A thermal label printer needs a soft surface on its feed roller, to back the label under the head and pull it along, 44 mm for each turn. It goes on a 6 mm steel core whose shoulders lie 56.25 mm either side of the middle, with stationary bushings starting 0.1 mm beyond them that it must never rub, and it has to cover a 104 mm print line centred on the core. The head presses with 23 N, the core delivers up to 0.1 N m in either direction, the surroundings bring warmth, paper dust and stray label adhesive, and 100,000 are made a year in a shop that cannot grind rubber.

The feed length gives the diameter: 44 / π = 14 mm, which leaves a 4 mm wall on the core. Silicone of 50 Shore A suits the warm head and lets stray adhesive go.

The cover is transfer-moulded straight onto the primed core. The bond carries 100 N mm / 3 mm = 33 N over 2,100 mm², only 0.016 MPa, so the core needs no knurl. Moulding leaves seams and a shrinkage error, so the cover is moulded oversize and ground to 14 mm on its own core. Silicone this soft yields to a turning tool and tears, so the moulded rollers go out to a firm that grinds rubber.

A length of 111.5 mm leaves 0.5 mm of bare steel at each end, which keeps the rubber off the bushings. Each end has a 1.2 mm chamfer. Between them 109.1 mm is at full diameter, 2.5 mm more than the print line needs at either end.

The model, in OpenSCAD:

```openscad
// Rubber cover.

$fn = 96;

cover_d = 14;
cover_l = 111.5;
cover_chamfer = 1.2;
core_d = 6;

eps = 0.01;

module chamfered_cylinder(d, h, c) {
    r = d / 2;
    rotate_extrude()
        polygon([
            [0, -h / 2],
            [r - c, -h / 2],
            [r, -h / 2 + c],
            [r, h / 2 - c],
            [r - c, h / 2],
            [0, h / 2]
        ]);
}

difference() {
    chamfered_cylinder(cover_d, cover_l, cover_chamfer);
    cylinder(d = core_d, h = cover_l + 2 * eps, center = true);
}
```
